On the nail side of each of four fingers a hand exoskeleton needs a seat that passes on up to 17 N, push or pull, 20,000 a year. It hangs on a 2 mm pin fixed in a fork with a gap of 3.8 mm, whose back wall stands 2.45 mm behind the pin, and swings through 210°. Fingertips are up to 17 mm wide, and in a fist the next one is about 20 mm away, centre to centre. A cloth strap, 11 mm wide and 1 mm thick, goes round the fingertip and must come out for washing; the seat lies against skin and nail for a whole session.

Skin contact points to plain PA6: it is tough in thin bars, and no glass fibre can come to the surface beside the nail.

The seat is an open saddle of radius 9.5 mm, 1 mm more than the widest fingertip's, so its edges don't pinch, and it is 15 mm long. Across the finger it measures 19.6 mm, just under the distance to its neighbour. Its lower lips are rounded.

The strap runs under the crown and out through two slots, 12 mm wide, over a bar on each side. It can be pulled out again without tools. Its bed is 0.4 mm shallower than the strap, so the nail rests on cloth.

A lug 3.4 mm wide leaves 0.2 mm on each side in the fork. Its 2.3 mm radius clears the fork's back wall, and its 2.2 mm eye turns freely on the pin. The mould parts at the foot of the bars, with a slide for the eye.

The part in FreeCAD (millimetres):

```python
"""Cradle."""

import math

import FreeCAD as App
import Part
from FreeCAD import Vector

DRAFT = 1
PIN_D = 2
PIN_PLAY = 0.2
CRADLE_L, SADDLE_Y, SADDLE_T, SEAT_Y, LUG_T, LUG_R = 15, -7.6, 1.6, -8.2, 3.5, 2.3
STRAP_T, STRAP_W = 1, 11
SEATS = {"finger": 9.5, "thumb": 11.5}  # radius of the open saddle: digits up to 19 and 23 wide lie fully in it
TIPS = {"finger": (4.5, 4.4, 3.1, 7, 60), "thumb": (5.6, 5.4, 3.6, 8.5, 90)}  # inside the tip strap: half its top, bend over the bar, side, lower bend; angle of its lap
MIDDLE = (Vector(0, 0, 0), Vector(0, 0, 1))  # mirror plane across the pin


def polar(r, degrees):
    """In the section across the finger: z along the pin, y away from the nail."""
    return Vector(0, r * math.sin(math.radians(degrees)), r * math.cos(math.radians(degrees)))


def tan(degrees):
    return math.tan(math.radians(degrees))


def prism(outline, reach):
    """The closed outline, extruded by reach to either side."""
    return Part.Face(Part.Wire(outline)).translated(reach * -1).extrude(reach * 2)


def wedge(half, low, high, length=200):
    """All that lies between two drafted sides, which are half from the middle plane at z = 0 and close in toward +y."""
    points = [Vector(0, y, s * (half - y * tan(DRAFT))) for y, s in ((low, -1), (high, -1), (high, 1), (low, 1))]
    return prism([Part.makePolygon(points + points[:1])], Vector(length / 2, 0, 0))


def bar_bend(kind):
    """The centre of the tip strap's bend over a bar."""
    return Vector(0, SADDLE_Y - STRAP_T - TIPS[kind][1], TIPS[kind][0])


def saddle_foot(kind):
    return bar_bend(kind).y + 0.8


def strap_way():
    """As wide as the strap's slots."""
    points = [Vector(s * (STRAP_W / 2 + 0.5 + (y - SADDLE_Y) * tan(DRAFT / 2)), y, 0) for y, s in ((-20, -1), (-20, 1), (0, 1), (0, -1))]
    return prism([Part.makePolygon(points + points[:1])], Vector(0, 0, 20))


def saddle_windows(kind):
    """The two strap slots, and the notches in which the strap runs over the bars."""
    bend, radius = bar_bend(kind), TIPS[kind][1] - 0.05
    top, side = bend + polar(radius, 78), bend + polar(radius, 0)
    arc = Part.Arc(top, bend + polar(radius, 40), side).toShape()
    outside = Part.makePolygon([side, Vector(0, bend.y, 16), Vector(0, 0, 16), Vector(0, 0, top.z - 0.1), top])
    window = prism([arc, outside], Vector(CRADLE_L, 0, 0)).common(strap_way())
    return window.fuse(window.mirror(*MIDDLE))


def saddle_hollow(kind):
    """The seat of the digit, with rounded lips, and the bed of the strap under the crown."""
    seat, foot, lip = SEATS[kind], saddle_foot(kind), 0.7
    centre = Vector(0, SEAT_Y - seat, 0)
    angle = math.degrees(math.asin((foot + lip - centre.y) / (seat + lip)))
    touch, lip_centre = centre + polar(seat, angle), centre + polar(seat + lip, angle)
    sole = lip_centre - Vector(0, lip, 0)
    crown = bar_bend(kind).z + TIPS[kind][1] * math.cos(math.radians(78))
    bed = Part.makeBox(2 * CRADLE_L, 10, 2 * crown, Vector(-CRADLE_L, SADDLE_Y - 10, -crown)).common(strap_way())

    seat_arc = Part.Arc(Vector(0, touch.y, -touch.z), Vector(0, SEAT_Y, 0), touch).toShape()
    lip_arc = Part.Arc(touch, lip_centre + polar(lip, 225 + angle / 2), sole).toShape()
    below = Part.makePolygon([
        sole,
        Vector(0, sole.y - 8, sole.z),
        Vector(0, sole.y - 8, -sole.z),
        Vector(0, sole.y, -sole.z),
    ])
    hollow = prism([seat_arc, lip_arc, below, lip_arc.mirror(*MIDDLE)], Vector(3 * CRADLE_L, 0, 0))
    return hollow.fuse(bed)


kind = "finger"

bend, radius, foot, top = bar_bend(kind), TIPS[kind][1] + STRAP_T, saddle_foot(kind), SADDLE_Y + SADDLE_T

# lug
head = Part.ArcOfCircle(Part.Circle(Vector(0, 0, 0), Vector(0, 0, 1), LUG_R), math.radians(15), math.radians(165))
base = Part.makePolygon([head.EndPoint, Vector(-4.1, SADDLE_Y + 0.8, 0), Vector(4.1, SADDLE_Y + 0.8, 0), head.StartPoint])
lug = prism([head.toShape(), base], Vector(0, 0, 3)).common(wedge(LUG_T / 2 - 0.05, -10, 10))

# saddle
shoulder, toe = Vector(0, top, LUG_T / 2), Vector(0, foot, bend.z + radius - 0.1)
curve = Part.BSplineCurve()
curve.interpolate(
    Points=[shoulder, bend + polar(radius + 0.5, 55), toe],
    InitialTangent=Vector(0, 0, 1),
    FinalTangent=Vector(0, -1, 0.1),
)
flank = curve.toShape()
section = Part.Face(Part.Wire([
    Part.makeLine(Vector(0, top, -shoulder.z), shoulder),
    flank,
    Part.makeLine(toe, Vector(0, foot, -toe.z)),
    flank.mirror(*MIDDLE),
]))
saddle = section.extrude(Vector(CRADLE_L, 0, 0)).fuse(section.extrude(Vector(-CRADLE_L, 0, 0)))

# drafted ends
points = [Vector(s * (CRADLE_L / 2 - (y - SADDLE_Y) * tan(DRAFT)), y, 0) for y, s in ((-20, -1), (-20, 1), (5, 1), (5, -1))]
ends = prism([Part.makePolygon(points + points[:1])], Vector(0, 0, 15))

cradle = lug.fuse(saddle).common(ends)
for cut in (saddle_hollow(kind), saddle_windows(kind)):
    cradle = cradle.cut(cut)
cradle = cradle.cut(Part.makeCylinder((PIN_D + PIN_PLAY) / 2, 6, Vector(0, 0, -3)))

result = cradle.removeSplitter()
Part.show(result)
```
